We need 1,200 rear end plates a year for a 57.15 mm square servo motor. Datum: the body's rear face on the axis, z rearward.

- Body: bore 51.7 mm, M3 threads at (±15.8, ±24), 2.2 mm pin hole at (24, 15.8).
- Bearing: 26 mm outside, z −5.3 to 2.7, free to slide. A wave spring 25.4 mm across, 2 mm high when loaded, pushes it forward with 40 N. Side load 13 N.
- Winding end: bore 36 mm, reaching z −3.
- Leads: two grommets with 7.5 mm necks, 8.5 mm long, at (10.3, −17.8) and (−2.1, −20.4).
- Circuit board, behind: M2.5 screws at (−14.7, ±10.5) and (12.8, ±10.5), the latter pair on 5 mm posts.
- Rear shell: M3 screws at (24, −15.8), (−24, 15.8) and (±24.9, ±24.9); 2 mm pins at (25.5, −20) and (−25.5, 20).
- A 16 mm hub turns in the centre, 1 mm deep.

Everything behind the motor hangs on this plate, so it has to hold threads as well as a bearing. I turn it from square 6061-T6 bar, then drill and tap it.

The plate is 6.5 mm thick. With its 2 mm spigot it gives the 8.5 mm that the grommets grip. The spigot is 51.65 mm across, a close fit in the body.

The bearing seat is 26.01 mm, so the outer ring can slide. It ends in a 1.8 mm floor that backs the spring, with an 18 mm opening that clears the hub by 1 mm all round. A 32 mm boss carries the seat forward inside the winding, with 2 mm of air.

The body screws sit in counterbores 3.3 mm deep, so their heads stay below the rear face. The board's M2.5 holes are blind, which keeps chips and screw tips out of the winding. Shallow 5.2 mm seats locate the two posts.

The part in build123d (millimetres):

```python
"""Rear bell."""

from math import cos, radians, sin
from build123d import *

FRAME, CORNER_R, EDGE, LEAD_IN = 57.15, 3, 0.3, 0.5
BELL_T = 6.5
COVER_PITCH = 49.8
M3 = 3
M3_CLEAR = 3.4
M25 = 2.5
M25_CORE = 2.05
TIE_U = 15.8
TIE_V = 24
TIE_GRIP = 3.2
TIE_SINK_D = 6
DOWEL_D = 2
DOWEL_CORE = 1.9
DOWEL_IN = 3
REAM_RUNOUT = 0.7
STACK_BORE_D = 51.7
SPIGOT_PLAY, SPIGOT_H = 0.05, 2
REAR_SPIGOT_D = STACK_BORE_D - SPIGOT_PLAY
REAR_SEAT_D = 26.01
REAR_BOSS_D, REAR_BOSS_H, BELL_FLOOR, BELL_MOUTH_D = 32, 5.5, 1.8, 18
LEAD_ANGLE = -60
GROMMET_R = 20.5
GROMMET_D = 7.5
STAT_LEAD_ANGLE = -96
ROOT_R, SHOULDER_R = 0.4, 0.2
HEAD_HOLE_U = -14.7
HEAD_HOLE_PITCH = 21
SPACER_U = 12.8
SPACER_SEAT_D = 5.2
SPACER_SINK = 0.5
BELL_TAP = 5.6
BELL_DRILL = 6.6


def polar(r, angle):
    return r * cos(radians(angle)), r * sin(radians(angle))


def corners(u, v):
    return [(u, v), (-u, v), (-u, -v), (u, -v)]


COVER_HOLES = corners(COVER_PITCH / 2, COVER_PITCH / 2)
TIE_HOLES = corners(TIE_U, TIE_V)
REAR_DOWEL = (TIE_V, TIE_U)
BOX_HOLES = [(TIE_V, -TIE_U), (-TIE_V, TIE_U)]  # for the rear shell, clear of the body's screws and pin
BOX_DOWELS = [(25.5, -20), (-25.5, 20)]
HEAD_HOLES = [(HEAD_HOLE_U, side * HEAD_HOLE_PITCH / 2) for side in (1, -1)]
SPACERS = [(SPACER_U, v) for u, v in HEAD_HOLES]
BOARD_HOLES = HEAD_HOLES + SPACERS
GROMMETS = [polar(GROMMET_R, LEAD_ANGLE), polar(GROMMET_R, STAT_LEAD_ANGLE)]


def half_section(points, roots=(), radius=ROOT_R):
    """Half of a round piece as (diameter, z) corners; those listed in roots are rounded."""
    with BuildSketch(Plane.XZ) as section:
        with BuildLine():
            Polyline([(d / 2, z) for d, z in points], close=True)
        make_face()
        if roots:
            fillet([section.vertices().sort_by_distance((d / 2, z, 0))[0] for d, z in roots], radius)
    return section.sketch


floor = BELL_T - BELL_FLOOR
with BuildPart() as bell:
    with BuildSketch():
        RectangleRounded(FRAME, FRAME, CORNER_R)
    extrude(amount=BELL_T)
    chamfer(bell.faces().filter_by(Axis.Z).edges(), EDGE)
    with Locations(Plane.XY.rotated((180, 0, 0))), Locations(COVER_HOLES):
        CounterSinkHole(M3 / 2, M3_CLEAR / 2, counter_sink_angle=90)
    # spigot, bearing boss and seat
    revolve(half_section([(0, 0), (REAR_SPIGOT_D, 0), (REAR_SPIGOT_D, EDGE - SPIGOT_H), (REAR_SPIGOT_D - 2 * EDGE, -SPIGOT_H), (REAR_BOSS_D, -SPIGOT_H),
                          (REAR_BOSS_D, -REAR_BOSS_H), (0, -REAR_BOSS_H)], [(REAR_BOSS_D, -SPIGOT_H)], SHOULDER_R), Axis.Z)
    revolve(half_section([(0, -REAR_BOSS_H), (REAR_SEAT_D + 2 * LEAD_IN, -REAR_BOSS_H), (REAR_SEAT_D, LEAD_IN - REAR_BOSS_H), (REAR_SEAT_D, floor),
                          (BELL_MOUTH_D, floor), (BELL_MOUTH_D, BELL_T), (0, BELL_T)]), Axis.Z, mode=Mode.SUBTRACT)
    # holes of the rear face
    with Locations((0, 0, BELL_T)):
        with Locations(TIE_HOLES):
            CounterBoreHole(M3_CLEAR / 2, TIE_SINK_D / 2, BELL_T - TIE_GRIP)
        with Locations(GROMMETS):
            CounterSinkHole(GROMMET_D / 2, (GROMMET_D + EDGE) / 2, counter_sink_angle=90)
        with Locations(BOARD_HOLES):
            Hole(M25 / 2, BELL_TAP)
            Hole(M25_CORE / 2, BELL_DRILL)
        with Locations(SPACERS):
            Hole(SPACER_SEAT_D / 2, SPACER_SINK)
        with Locations(BOX_HOLES):
            Hole(M3 / 2)
    with Locations((*REAR_DOWEL, 0), *[(u, v, BELL_T) for u, v in BOX_DOWELS]):
        Hole(DOWEL_D / 2, DOWEL_IN)
        Hole(DOWEL_CORE / 2, DOWEL_IN + REAM_RUNOUT)

result = bell.part
```
